The lower half of a robot's U-shaped push handle, 1,500 a year. An upper half will copy its outline and is joined to it along the handle's mid-plane by 4.2 x 13 mm tapping screws from below.

Measured in mm ahead of the pivot axis, sideways from the middle, and down from the mid-plane:

- Two metal tongues carry the handle at 185 to each side. Each is 10 wide, reaches 12 down and ends at 170. Each has M5 threads in its underside at 88 and 160.
- The covers round the pivots end at 64.
- Folded, the handle lies round a screen housing that is 352 wide and reaches to 474. A lid lies 24 below the mid-plane.
- The grip's middle should be about 510 from the pivots, and comfortable for a gloved hand.
- A push of 190 N acts at the grip, square to the handle.
- It is knocked, and wiped with detergent.

The push bends each arm with about 32 N m where the tongue ends. An open channel would twist, so this shell is made to close with its partner into a hollow box of 44 x 40 mm with 3 mm walls. The closed box sees about 8 MPa in plain bending, which leaves room for peaks at the screws.

Glass-filled nylon gives the stiffness, and injection moulding the curved loop.

Each tongue rests on two saddles, 12 mm below the mid-plane. An M5 screw pulls it down on each, through 4 mm of plastic. The saddles are 72 mm apart, so the arm's moment becomes at most some 560 N at either.

Eighteen bosses along the loop take the tapping screws, close enough for both shells to bend as one. Their heads sink in 9 mm wells and seat 3 mm below the joint.

The loop widens ahead of the tongues to pass the screen housing. The shell is 20 mm deep, which clears the lid by 4 mm.

The model, in build123d:

```python
"""Handle bottom, modelled upside down. The origin is on the pivot axis, in the middle of the handle and on its mid-plane; -x is ahead and +z is down."""

import math
from functools import cache
from build123d import *

CUT = Mode.SUBTRACT
SIDES = (-1, 1)  # right, left
WALL = 3
DRAFT = math.tan(math.radians(1))
SHOULDER_Y = 185
HANDLE_HALF = 20
HANDLE_BOSSES = [(x, s * y) for x, y in ((-508, 45), (-499, 140), (-462, 202), (-385, 221), (-310, 227), (-245, 201), (-182, 175), (-142, 169), (-104, 169)) for s in SIDES]
TONGUE_BOLTS = (-88, -160)


def spot(axis, level, u, v):
    """A point of the sketch plane across that axis: (y, z) across x, (x, z) across y, (x, y) across z."""
    if isinstance(axis, Plane):
        return axis.from_local_coords((u, v, level))
    return Vector({"x": (level, u, v), "y": (u, level, v), "z": (u, v, level)}[axis])


def bends_of(corners):
    """Each corner (u, v, radius) with its radius and the directions to its two neighbours."""
    points = [Vector(c[0], c[1]) for c in corners]
    for k, p in enumerate(points):
        yield p, (*corners[k], 0)[2], (points[k - 1] - p).normalized(), (points[(k + 1) % len(points)] - p).normalized()


def sketch(axis, level, corners):
    """A closed outline of lines with rounded corners."""
    runs = []
    for p, r, a, b in bends_of(corners):
        half = math.acos(max(-1, min(1, a.dot(b)))) / 2
        run = [p + a * (r / math.tan(half)), p + (a + b).normalized() * (r / math.sin(half) - r), p + b * (r / math.tan(half))] if r else [p]
        runs.append([spot(axis, level, q.X, q.Y) for q in run])
    edges = []
    for run, following in zip(runs, runs[1:] + runs[:1]):
        if len(run) == 3:
            edges.append(Edge.make_three_point_arc(*run))
        if (following[0] - run[-1]).length > 1e-6:
            edges.append(Edge.make_line(run[-1], following[0]))
    return Face(Wire(edges))


def inset(corners, by):
    """The same outline, moved inward."""
    turn = math.copysign(1, sum(a[0] * b[1] - a[1] * b[0] for a, b in zip(corners, corners[1:] + corners[:1])))
    moved = []
    for p, r, a, b in bends_of(corners):
        sine = b.cross(a).Z * turn
        q = p + (a + b) * (by / sine)
        moved.append((q.X, q.Y, max(r - by * math.copysign(1, sine), 0.5) if r else 0))
    return moved


def both(half):
    """An outline from its half on the +v side."""
    return half + [(c[0], -c[1], *c[2:]) for c in half[::-1] if c[1]]


def rect(u0, u1, v0, v1, r=0):
    return [(u0, v0, r), (u1, v0, r), (u1, v1, r), (u0, v1, r)]


def pad(axis, start, end, corners, mode=Mode.ADD):
    """Extrudes an outline between two levels."""
    way = spot(axis, end, 0, 0) - spot(axis, start, 0, 0)
    extrude(sketch(axis, start, corners), amount=way.length, dir=way.normalized(), mode=mode)


def taper(axis, *levels, mode=Mode.ADD):
    """Lofts straight through (level, outline) pairs."""
    loft([sketch(axis, level, corners) for level, corners in levels], ruled=True, mode=mode)


def drafted(axis, start, end, corners, mode=Mode.ADD):
    """Extrudes an outline with the mould's draft."""
    taper(axis, (start, corners), (end, inset(corners, abs(end - start) * DRAFT)), mode=mode)


def rounds(axis, start, end, d, centres=((0, 0),), mode=Mode.ADD, end_d=None):
    """Round bosses or holes between two levels; conical with end_d."""
    way = spot(axis, end, 0, 0) - spot(axis, start, 0, 0)
    planes = [Plane(spot(axis, start, *c), z_dir=way) for c in centres]
    add([Solid.make_cone(d / 2, end_d / 2, way.length, p) if end_d else Solid.make_cylinder(d / 2, way.length, p) for p in planes], mode=mode)


def rim(part, axis, which=-1):
    """The edges of the last (or first) flat face along an axis."""
    return part.faces().filter_by(GeomType.PLANE).filter_by(lambda f: abs(f.normal_at().dot(axis.direction)) > 0.9).sort_by(axis)[which].outer_wire().edges()


HANDLE_PLAN = both([(-534, 0, 900), (-516, 238, 105), (-277, 254, 50), (-190, 197, 40), (-68, 197, 16), (-68, 153, 16), (-196, 153, 40), (-288, 204, 50), (-478, 190, 66), (-490, 0, 800)])


@cache
def handle_skin(w=0):
    """One half of the loop, from the mid-plane to its outer face, about its pivot."""
    with BuildPart() as p:
        drafted("z", -w, HANDLE_HALF - w, inset(HANDLE_PLAN, w))
        fillet(rim(p, Axis.Z), 13 - w)
    return p.part


def paired(*centres):
    return [(x, s * y) for s in SIDES for x, y in centres]


def shell(skin, bosses=None):
    """A skin hollowed to the wall; what bosses() takes from the room stays as plastic."""
    with BuildPart(mode=Mode.PRIVATE) as room:
        add(skin(WALL))
        if bosses:
            bosses()
    add(skin(0))
    add(room.part, mode=CUT)


def handle_half(boss, saddles=(), ribs=()):
    def bosses():
        rounds("z", 0, HANDLE_HALF, boss, HANDLE_BOSSES, CUT, boss + 0.7)
        for centre in saddles:
            rounds("z", 12, HANDLE_HALF, 14, [centre], CUT, 14.3)
        for x, y in ribs:
            drafted("z", HANDLE_HALF, 12, rect(x - 1.1, x + 1.1, y - 35, y + 35), CUT)

    shell(handle_skin, bosses)
    for s in SIDES:
        y = s * SHOULDER_Y
        pad("x", -86, -60, [(y - 5.8, -1), (y + 5.8, -1), (y + 5.5, 12.5), (y - 5.5, 12.5)], CUT)


bolts = paired(*[(x, SHOULDER_Y) for x in TONGUE_BOLTS])
with BuildPart() as p:
    handle_half(14, bolts)
    rounds("z", 3, HANDLE_HALF + 1, 9, HANDLE_BOSSES, CUT, 9.7)
    rounds("z", -1, 4, 4.5, HANDLE_BOSSES, CUT)
    rounds("z", 16, HANDLE_HALF + 1, 10, bolts, CUT, 10.2)
    rounds("z", 11, HANDLE_HALF + 1, 5.5, bolts, CUT)

result = p.part
```
